Needed: the worm of a self-locking window drive, 200,000 a year, to go on a motor shaft after the armature is finished. Distances run along the shaft from its shoulder.

- Shaft: shoulder 4.8 mm across; then 4.18 mm, with a knurl 4.3 mm over its crests from 1.5 to 4.5. A bush for the shaft's 4 mm tip starts at 27.5 and should not be able to creep out of its seat.
- Wheel: acetal, 69 teeth, normal module 0.8, pressure angle 14.5°, right-handed. Its axis is 32.3 mm away, opposite the 10 mm mark. Pitch diameter 55.4, tip diameter 57.0, teeth 1.71 mm thick at the pitch line.
- Housing tunnel: 11.3 mm bore.
- The wheel must not drive the worm; friction angle at rest is about 6°.
- Thrust 361 N at stall, both ways; up to 5,500 rpm unloaded, in grease.

To lock below a 6° friction angle, the worm has one start and a 5° lead angle. That fixes the pitch diameter at 0.8 / sin 5° = 9.18 mm and the tip at 10.8, which clears the tunnel by 0.26 mm all round.

Since the plastic teeth are thick, the groove is 1.86 mm wide at the pitch line, leaving 0.15 of backlash. The thread is only 0.66 mm thick there, so it is 42CrMo4 steel.

The wheel's tip circle overlaps the worm for 9.4 mm on each side of its centre. The sleeve covers 10 mm on the shoulder side and 15 on the other. Its far end stops 2.5 mm short of the bush, which therefore cannot leave its seat.

The 4.2 mm bore slides over the plain shaft and grips only the knurl, 0.1 mm tight. 1.5 mm of wall remains under the thread. Thread and bore are cut in one holding, so they run true to each other. The ends are chamfered 0.5 mm.

The model, in CadQuery:

```python
"""Worm."""

from math import cos, pi, radians, sin, tan
import cadquery as cq

MODULE, TEETH, PRESSURE, LEAD_ANGLE, BACKLASH = 0.8, 69, 14.5, 5, 0.15  # the low pressure angle keeps two or three teeth in mesh
STOUT = 0.45  # the plastic teeth are so much thicker than standard, and the steel thread thinner
WORM_R = MODULE / sin(radians(LEAD_ANGLE)) / 2
WHEEL_R = MODULE / cos(radians(LEAD_ANGLE)) * TEETH / 2
LEAD = 2 * pi * WHEEL_R / TEETH
WORM_L = 25
WORM_BORE = 4.2
WORM_CHAMFER = 0.5
WORM_TIP_R, WORM_ROOT_R = WORM_R + MODULE, WORM_R - 1.25 * MODULE
WORM_GAP = LEAD / 2 + STOUT + BACKLASH - 2.5 * MODULE * tan(radians(PRESSURE))  # width of the groove's floor

depth = WORM_TIP_R + 0.2 - WORM_ROOT_R
mouth = WORM_GAP / 2 + depth * tan(radians(PRESSURE))
groove = (
    cq.Workplane("XZ")
    .polyline([
        (WORM_ROOT_R, -WORM_GAP / 2),
        (WORM_ROOT_R + depth, -mouth),
        (WORM_ROOT_R + depth, mouth),
        (WORM_ROOT_R, WORM_GAP / 2),
    ])
    .close()
    .sweep(cq.Workplane(obj=cq.Wire.makeHelix(LEAD, LEAD, WORM_R)), isFrenet=True)
)

p = (
    cq.Workplane("XY")
    .circle(WORM_TIP_R)
    .extrude(WORM_L)
    .edges("%CIRCLE")
    .chamfer(WORM_CHAMFER)
    .rotate((0, 0, 0), (0, 0, 1), 90)
)
for turn in range(-1, int(WORM_L / LEAD) + 2):
    p = p.cut(groove.translate((0, 0, turn * LEAD)))

result = p.cut(cq.Workplane("XY").circle(WORM_BORE / 2).extrude(WORM_L))
```
